A cap holds a standard spray tip under the nozzle body of a crop-spraying drone. Farmers change tips in the field.

Depths are from the body's lower face, downward:
- Body: 31 mm round, with M3 threads 11.5 mm ahead of and behind its axis.
- Inside go a gasket (1.2 mm), a check valve's flange (1.5 mm) and the tip's flange (2 mm), all 15 mm across. The gasket wants about 0.2 mm of squeeze.
- Below its flange the tip is 12.5 mm across and 6.5 mm long. From 2.3 mm below the flange it has two flats, 8 mm apart.
- The fan, 110 degrees wide, spreads along the flats and must lie across the direction of flight.
- Pressure: 3.5 bar.
- Nothing may catch on crops or touch the spray.
- 1,200 a year, wet with chemicals.

The cap has to seal the tip and also set its angle. It is turned in 6061, then the slot and screw holes are milled.

A rim 1.5 mm high centres it on the body. The pocket is 15.2 mm across and 4.5 mm deep. The stack is 4.7 mm, so the gasket is squeezed by 0.2 mm when the faces meet, however hard the screws are turned. Pressure pushes with only 0.35 x 177 = 62 N, which two M3 screws hold easily.

Below the pocket a 12.8 mm bore passes the tip's body, and then a slot 8.2 mm wide takes its flats. The slot lies at right angles to the line of the screws, so the fan can only stand across the flight.

The cap ends 9 mm down, 2 mm above the tip's end, clear of the fan. Screw heads are sunk 3.5 mm, and the outside, 40 mm at its widest, slopes both ways.

The model, in CadQuery:

```python
"""Nozzle cap. z is up, and the body's lower face lies at z = -170; x runs across the flight."""

import cadquery as cq

NOZZLE_D = 31
NOZZLE_END = -170
NOZZLE_FLANGE = 40
TIP_FLANGE, TIP_BODY, TIP_FLATS, CAP_SCREWS, CAP_SCREW_Z = 15, 12.5, 8, ((0, 11.5), (0, -11.5)), -175.5  # a standard flat fan tip

TIP_SEAT = NOZZLE_END - 4.5
KEY_Z, NOZZLE_BOTTOM = TIP_SEAT - 2.5, TIP_SEAT - 4.5


def nozzle_cap_profile():
    """The upper cone and the inside from the top, and the lower cone from below: the barrel's pilot, the tip's 15 mm flange and its 12.5 mm body."""
    top, flange, pilot, seat, hole = NOZZLE_END + 1.5, NOZZLE_FLANGE / 2, NOZZLE_D / 2 + 0.05, TIP_FLANGE / 2 + 0.1, TIP_BODY / 2 + 0.15
    return ([(pilot + 1, top), (flange, NOZZLE_END - 4)],
            [(pilot, top), (pilot, NOZZLE_END), (seat, NOZZLE_END), (seat, TIP_SEAT), (hole, TIP_SEAT), (hole, KEY_Z)],
            [(15, NOZZLE_BOTTOM), (flange, NOZZLE_END - 6)])


def tip_key():
    """The slot that takes the tip's flats; the fan spreads along it."""
    return (
        cq.Workplane("XY", origin=(0, 0, NOZZLE_BOTTOM))
        .rect(TIP_FLANGE, TIP_FLATS + 0.2)
        .extrude(KEY_Z - NOZZLE_BOTTOM)
        .edges("|Z")
        .fillet(2.5)
    )


upper, inside, lower = nozzle_cap_profile()
cap = (
    cq.Workplane("XZ")
    .polyline([*upper, *lower[::-1], (0, NOZZLE_BOTTOM), (0, KEY_Z), *inside[::-1]])
    .close()
    .revolve(360, (0, 0, 0), (0, 1, 0))
    .cut(tip_key())
    .faces("<Z")
    .workplane(origin=(0, 0, NOZZLE_BOTTOM))
    .pushPoints(CAP_SCREWS)
    .cboreHole(3.2, 6, CAP_SCREW_Z - NOZZLE_BOTTOM)
)

result = cap
```
